The slide of a linear axis has two raised lands that carry the customer's load plate. A steel band runs through between them, and this part covers it from above. Heights are given below the lands' top.

- The lands are 152 long and stand 95 apart.
- Each has a groove in its inner face, 1.5 deep, from 2.05 to 3.65 below the top and open at both ends.
- The moving band's crest lies 5.0 below the top and must not be touched.
- The load plate lies flat on the lands, so nothing may stand above them.
- End caps, fitted afterwards, close both ends of the gap.
- It carries no load but a hand's touch, in a dry hall.
- It must come out without tools once a cap is off, so that the band can be changed.
- Wanted: 1500 a year.

The grooves already offer a fastening, so the lid slides in from one end and the caps keep it there. No screws are needed.

It is a flat ABS moulding. The plate is 94.3 wide and 3.2 thick, because a hand may press on its middle with 50 N and the band's crest lies only 1.35 below it. If the whole length shared the press, a plate 2.5 thick would bend by 50 x 95³ / (48 x 2200 x 197) = 2.1, and this one by 50 x 95³ / (48 x 2200 x 413) = 1.0. The ends help less than that, which adds nearly a quarter. So the thinner plate would bend by about 2.5 and press on the band, while this one bends by about 1.2 and stays 0.15 clear of it. Along its edges, tongues 1.3 thick widen it to 97.3. In grooves 1.6 high they have 0.3 of play, so the lid moves freely by hand. Sideways and lengthwise I leave 0.35 at each edge.

The tongues are level with the underside. Resting in the grooves, the lid lies 1.35 above the band's crest, and its top stays 0.45 below the load plate, or 0.15 when the lid lifts by its play. All edges have 1 degree of draft toward the top, so a plain two-part mould without slides will do. The gate goes on an end, where a cap hides it.

CAD program (CadQuery, mm):

```python
"""Slide lid. Origin in the middle of its underside, z up; in place, the underside lies 3.65 below the lands' top."""

import cadquery as cq

SLIDE_L = 162
CAP_T = 5
LAND_L = SLIDE_L - 2 * CAP_T
LAND_Y = 47.5
LID_T = 3.2  # stiff enough that a hand's press doesn't reach the band
LID_TONGUE = 1.5
LID_TONGUE_T = 1.3
LID_GAP = 0.35

lid = cq.Workplane("XY")
for half_w, t in ((LAND_Y - LID_GAP, LID_T), (LAND_Y + LID_TONGUE - LID_GAP, LID_TONGUE_T)):
    lid = lid.union(cq.Workplane("XY").rect(LAND_L - 2 * LID_GAP, 2 * half_w).extrude(t, taper=1))

result = lid
```
